Drinks tip over in a delivery robot's goods bay. Staff want something loose on the bay's floor that catches the spill and can be lifted out and rinsed.

- The bay's floor is level. Origin: the body's axis; y to the rear. Side walls are at x = ±127, the back wall at y = 102, and the front wall is an arc of 170 mm radius about the origin.
- Four round bosses, 7 mm across and 10 mm high, stand on the floor at (±74, -138) and (±100, 91). The part must not ride up on them.
- Holds half a litre, standing level.
- Carries 10 kg of goods, and a box of 200 x 170 mm stands flat in it.
- Comes out through a front opening 255 mm wide and 211 mm high.
- Wiped and rinsed daily, so no tight corners.
- 2,000 a year.

A shallow open dish with smooth walls is what vacuum forming does best, and it needs only a simple hollow tool. I use ABS with 2.6 mm walls. The goods' weight goes straight down into the floor, so the tray needs no ribs.

The bosses leave 222 mm from front to back. A length of 208 mm lies between them and can't ride up. Width is 238 mm.

With square corners, the front ones would be 173 mm from the axis and hit the curved wall at 170 mm. Rounded to 32 mm, they reach only 160 mm.

At 16 mm high, the inside is 13.4 mm deep and about 230 x 200 mm at mid height, which makes some 600 ml. The flat bottom, about 221 x 191 mm, takes the box.

Walls lean out by 12 degrees and meet the bottom in a radius of 6 mm outside and 3.4 mm inside. That frees the sheet from the tool and lets a cloth reach everywhere.

The model, in CadQuery:

```python
"""Spill tray. Its origin is the middle of its underside, which lies on the bay's floor at x = 0, y = -22."""

from math import radians, tan
import cadquery as cq

TRAY = (238, 208, 16)
TRAY_WALL = 2.6
TRAY_DRAFT = 12


def slope(angle):
    return tan(radians(angle))


def rounded(width, depth, corner, z):
    sketch = cq.Sketch().rect(width, depth).vertices().fillet(corner).reset()
    return sketch.moved(cq.Location(cq.Vector(0, 0, z)))


def tray_body(depth):
    width, length, height = TRAY
    foot = depth + (height - depth) * slope(TRAY_DRAFT)
    return (
        cq.Workplane("XY")
        .placeSketch(
            rounded(width - 2 * foot, length - 2 * foot, 32 - foot, depth),
            rounded(width - 2 * depth, length - 2 * depth, 32 - depth, height),
        )
        .loft(ruled=True)
        .faces("<Z")
        .edges()
        .fillet(6 - depth)
    )


tray = tray_body(0).cut(tray_body(TRAY_WALL))

result = tray
```
